Once a stator slot is wound, its mouth must be shut so that no wire can reach the tooth tips or the rotor.

The slot is already lined with film. Inside the film it is 3.6 mm wide at radius 17 mm and widens outward to 5.0 mm at radius 19.5 mm. The mouth below radius 17 mm is 2 mm wide and must stay free, as the rotor turns close by. The core is 25.5 mm long. In the last 0.75 mm at each end the teeth have no lips, and the slot is open to the bore, about 4 mm wide there.

- Pushed in endwise, after the wire.
- At least 2 mm over the surface from wire to tooth tip, at a 300 V supply.
- May stand out up to 2 mm at each end of the core.
- Takes as little copper space as it can.
- Winding at 130 °C, cut-out at 155 °C; potted in epoxy.

A year's production takes 60,000.

A flat strip would shut the mouth, but the wire could creep past its edges to the tooth tips. This wedge is a cup: a 0.5 mm base across the mouth and two legs that lie inside the film and lap it by 2.5 mm. Inside the core, any path from wire to iron must first run down a leg.

The legs follow the slot's flanks, so the wedge can't fall through the 2 mm mouth, and the wire behind presses it into place. The corners are rounded, 0.75 mm outside and 0.25 mm inside, to slide past the film without cutting it.

The section is the same along the whole length, so it is bought as PPSU profile and sawn to 28.5 mm. That leaves 1.5 mm standing out at each end. Thin walls are enough, since the potting supports them later.

The part in build123d (millimetres):

```python
"""Slot wedge. A cup that shuts the slot, with its legs inside the liner's."""

from math import cos, radians, tan
from build123d import *

SHEET_T, SHEETS, END_SHEET_T = 0.5, 48, 0.75
STACK_L = SHEET_T * SHEETS + 2 * END_SHEET_T
SLOTS = 12
TOOTH_W = 4.8
SLOT_ANGLE = 360 / SLOTS
SLOT_TOP = 17
LINER_T = 0.25
CUFF = 1.5
WEDGE_T, WEDGE_R, WEDGE_LAP = 0.5, 0.25, 2.5  # the cupped wedge lies inside the liner, and laps it that far
WEDGE_END = SLOT_TOP + WEDGE_LAP


def figure(corners, plane=Plane.XY):
    """A closed outline through corners (x, y) or (x, y, radius)."""
    with BuildSketch(plane) as sketch:
        Polygon(*[corner[:2] for corner in corners], align=None)
        for corner in corners:
            if len(corner) > 2:
                fillet(sketch.vertices().sort_by_distance((*corner[:2], 0))[0], corner[2])
    return sketch.sketch


def slot_half_width(x, inset=0):
    """Half a slot's width at x, between its two parallel-sided teeth."""
    flank = radians(SLOT_ANGLE / 2)
    return x * tan(flank) - (TOOTH_W / 2 + inset) / cos(flank)


def wedge_corners(inset=0, end=WEDGE_END):
    """The outside of a wedge from the tip of one leg to that of the other, or a line that far inside it."""
    top, r = SLOT_TOP + inset, WEDGE_R + WEDGE_T - inset
    a, b = slot_half_width(top, LINER_T + inset), slot_half_width(end, LINER_T + inset)
    return [(end, b), (top, a, r), (top, -a, r), (end, -b)]


def wedge_section():
    return wedge_corners() + wedge_corners(WEDGE_T)[::-1]


with BuildPart() as wedge:
    with BuildSketch(Plane.XY.offset(-CUFF)):
        add(figure(wedge_section()))
    extrude(amount=STACK_L + 2 * CUFF)

result = wedge.part
```
